A prosthetic foot swings on this pin, which joins it to a two-part aluminium frame. Measured along the pin from the first frame wall's inner face, that wall has a blind 8 H7 hole 7 mm deep. The second wall's inner face is at 47.5 mm, with the same hole. The foot's two PTFE-lined bushes lie between, at 1 to 7.5 mm and 40 to 46.5 mm, with bores of 7.99 to 8.055 mm. The pin must stay fixed in the first wall, while the second wall slides on and off for service. A stumble on the heel loads it with up to 9.1 kN, acting at 20 mm, and the foot rocks on it through as much as 42°. Sweat and street dust reach it. The yearly need is 20.

The load sits nearer the first wall, so the first bush takes 60 % of it, 5.4 kN. With 7.2 mm from the middle of the bush to the middle of the press seat, that bends the pin with 39 Nm, or about 780 MPa at 8 mm diameter. Hardened 420 stainless carries this, resists sweat, and gives the bushes a hard running surface. The pin is turned, hardened and ground.

Only the first 6 mm are 8.03 mm in diameter, for a press fit in the first wall. The rest is 7.98 mm, which runs in the bushes with at least 0.01 mm of play and slips into the second wall by hand. The pin is 60 mm long in 61.5 mm between the holes' floors, so it never holds the walls apart. Tapered ends lead it into the holes.

CAD program (build123d, mm):

```python
"""Ankle pin. z runs from its pressed end, which sits 6.25 mm deep in the first wall, so that wall's inner face is at z = 6.25."""

from collections import namedtuple
from build123d import *

Turned = namedtuple("Turned", "outer inner grooves recesses", defaults=((), (), ()))
PIN_JOURNAL = 7.98
ANKLE_PIN_L, ANKLE_PIN_HEAD = 60, (8.03, 6)  # the head is pressed into the first wall
ANKLE_PIN = Turned([(7.4, 0), (ANKLE_PIN_HEAD[0], 0.6), ANKLE_PIN_HEAD, (PIN_JOURNAL, ANKLE_PIN_HEAD[1]), (PIN_JOURNAL, ANKLE_PIN_L - 1), (7.3, ANKLE_PIN_L)])


def half_section(shape):
    """What a turned shape is revolved from."""
    inner = list(shape.inner)
    closing = inner[::-1] if inner else [(0, shape.outer[-1][1])]
    if not inner or inner[0][0] == 0:
        closing.append((0, shape.outer[0][1]))
    with BuildSketch(Plane.XZ) as sketch:
        Polygon(*[(d / 2, z) for d, z in [*shape.outer, *closing]], align=None)
        for cuts, side in ((shape.grooves, Align.MIN), (shape.recesses, Align.MAX)):
            for d, z, width in cuts:
                with Locations((d / 2, z)):
                    Rectangle(d / 2, width, align=(side, Align.CENTER), mode=Mode.SUBTRACT)
    return sketch.sketch


with BuildPart() as pin:
    revolve(half_section(ANKLE_PIN))

result = pin.part
```
